Inside a clockwork barrel, the outer end of the mainspring has to be caught on the wall.

Requirements, from the barrel's inner wall:

- The bore is 45 mm, the wall 1.5 mm thick and of brass. A reamed 2.0 mm hole goes through it radially.
- The spring is 0.45 mm thick and has a round eye of 3.4 mm. The eye must go over the hook by hand and not slip off when the spring is slack.
- The next coil lies on top, so the hook must not make a high bump.
- If someone forces the key with the spring fully wound, 3 N m reach the wall.
- The hook must never work loose, as the barrel is closed for years.

One per movement, 60 a year.

Forced winding pulls with 3000 / 22.3 = 135 N. On a 2 mm shank that is 43 MPa in shear, so strength is no problem; wear and staying put are. I turn it from C45 bar.

The shank is 2.02 mm across, a press fit. At 2.2 mm long it stands 0.7 mm out of the wall, enough to peen over outside.

Inside, a 2.4 mm neck leaves a 0.5 mm gap for the 0.45 mm strip. The head is 3.2 mm, so the 3.4 mm eye passes over it. Once the spring pulls, the eye shifts to one side of the neck and the head's rim overlaps the strip. When it is slack, nothing draws the eye aside, but the run-down coils spread outward and press the strip against the wall, below the head, so it can't lift off.

The head is only 0.35 mm high and coned toward its top. The whole hook rises 0.85 mm from the wall, and the next coil rides over it without meeting an edge.

CAD program (OpenSCAD, mm):

```openscad
// Spring hook.

$fn = 96;

PIN_GRIP = 0.02;
LEAD = 0.3;
HOOK_GAP = 0.5;

d = 2;
length = 2.2;
neck = 2.4;
head = 3.2;
shank = d + PIN_GRIP;

// A turned piece, from its rows of height and diameter.
module turning(rows) {
    rotate_extrude()
        polygon(concat(
            [[0, rows[0][0]]],
            [for (r = rows) [r[1] / 2, r[0]]],
            [[0, rows[len(rows) - 1][0]]]
        ));
}

turning([
    [-length, shank - 2 * LEAD],
    [LEAD - length, shank],
    [0, shank],
    [0, neck],
    [HOOK_GAP, neck],
    [HOOK_GAP, head],
    [HOOK_GAP + 0.1, head],
    [HOOK_GAP + 0.35, head - 1.4]
]);
```
